Design the roof of a quadcopter's electronics bay, which is also its battery deck. Datum: the craft's centre, x right, y aft, in mm.

- It rests on posts 5 across with M3 threads, at (±14, −39), (±17, 28) and (±13.5, 77.5).
- Two battery straps, 20 wide, pass beneath it and up round its sides, centred on y = 2 and y = 51. They mustn't creep along or be cut.
- A camera mount is held by M2 screws at (±6.5, −38.5).
- The battery presses down with 15 N at full thrust.
- Screw ends stand 1 below it at (±15.25, ±15.25).
- Room: neighbours end at y = −42.3 in front and begin at y = 82.3 behind. Side walls stand at x = ±18.1 at y = −42, widening to ±20.6 at y = −31; at ±22.5 from y = −14 to 21; and at ±18 from y = 65 to 69.
- 1,500 a year, flown outdoors.

A flat deck with holes suits routed sheet, and I choose 2 mm phenolic laminate. The longest span between posts is 67 mm. With all 15 N at its middle and a width of 33 mm, the stress is 15 × 67 / 4 / 22 = 11 MPa. The sag is about 0.6 mm, less than the 1 mm to the screw ends.

The straps decide the outline. The plate narrows to 33 mm from y = −12 to 14 and from 36 to 66, and widens at both ends of each waist, so a 20 mm strap can't creep past the shoulders. The outer edges are chamfered 0.5 mm on both faces, because the webbing bends round them.

Six slanted slots and a long eye open the deck between the posts. Post holes are 3.2 mm and mount holes 2.2 mm.

CAD program (CadQuery, mm):

```python
"""Top plate."""

import math
import cadquery as cq

TOP_T = 2
M3_HOLE = 3.2
M2_HOLE = 2.2
CORNER_R = 1.5
EDGE = 0.5
FRONT_POST = (14, -39)
MIDDLE_POST = (17, 28)
REAR_POST = (13.5, 77.5)
TOP_HALF = [(17.3, -42), (17.5, -35, 4), (21.5, -27, 4), (21.5, -20, 4), (16.5, -12, 3), (16.5, 14, 3), (21, 21, 3), (21, 31, 3),
            (16.5, 36, 3), (16.5, 66, 4), (18, 72, 4), (18, 82, 3)]
TOP_VENT_X, TOP_VENT_YS, TOP_VENT, TOP_VENT_ANGLE = 10.8, (22.5, 27.5, 32.5), (6, 2.6), 45
TOP_EYE = [(-3.3, 55, 2), (3.3, 55, 2), (1.4, 71, 1.3), (-1.4, 71, 1.3)]
MOUNT_SCREW = (6.5, -38.5)


def shape(points, radius=CORNER_R):
    """A closed outline through corners (a, b) or (a, b, radius), rounded by radius where they name none."""
    corners, turns = [cq.Vector(*p[:2]) for p in points], []
    for k, (p, here) in enumerate(zip(points, corners)):
        r = p[2] if len(p) > 2 else radius
        back = (corners[k - 1] - here).normalized()
        ahead = (corners[(k + 1) % len(corners)] - here).normalized()
        half = back.getAngle(ahead) / 2
        run = r / math.tan(half)
        middle = here + (back + ahead).normalized() * (r / math.sin(half) - r)
        turns.append((here + back * run, middle, here + ahead * run))
    last = turns[-1][2]
    outline = cq.Workplane("XY").moveTo(last.x, last.y)
    for start, middle, end in turns:
        outline = outline.lineTo(start.x, start.y).threePointArc((middle.x, middle.y), (end.x, end.y))
    return outline.close()


def across_x(half):
    return half + [(-p[0], *p[1:]) for p in half[::-1] if p[0]]


def pair(x, y):
    return [(-x, y), (x, y)]


def top_vents():
    vents = shape(TOP_EYE).extrude(TOP_T)
    for way in (-1, 1):
        vents = vents.union(
            cq.Workplane("XY")
            .pushPoints([(way * TOP_VENT_X, y) for y in TOP_VENT_YS])
            .slot2D(*TOP_VENT, angle=way * TOP_VENT_ANGLE)
            .extrude(TOP_T)
        )
    return vents


post_holes = (
    cq.Workplane("XY")
    .pushPoints(pair(*FRONT_POST) + pair(*MIDDLE_POST) + pair(*REAR_POST))
    .circle(M3_HOLE / 2)
    .extrude(TOP_T)
)
mount_holes = cq.Workplane("XY").pushPoints(pair(*MOUNT_SCREW)).circle(M2_HOLE / 2).extrude(TOP_T)

plate = (
    shape(across_x(TOP_HALF))
    .extrude(TOP_T)
    .faces("|Z")
    .edges()
    .chamfer(EDGE)  # the straps bend round it
    .cut(top_vents())
    .cut(post_holes)
    .cut(mount_holes)
)

result = plate
```
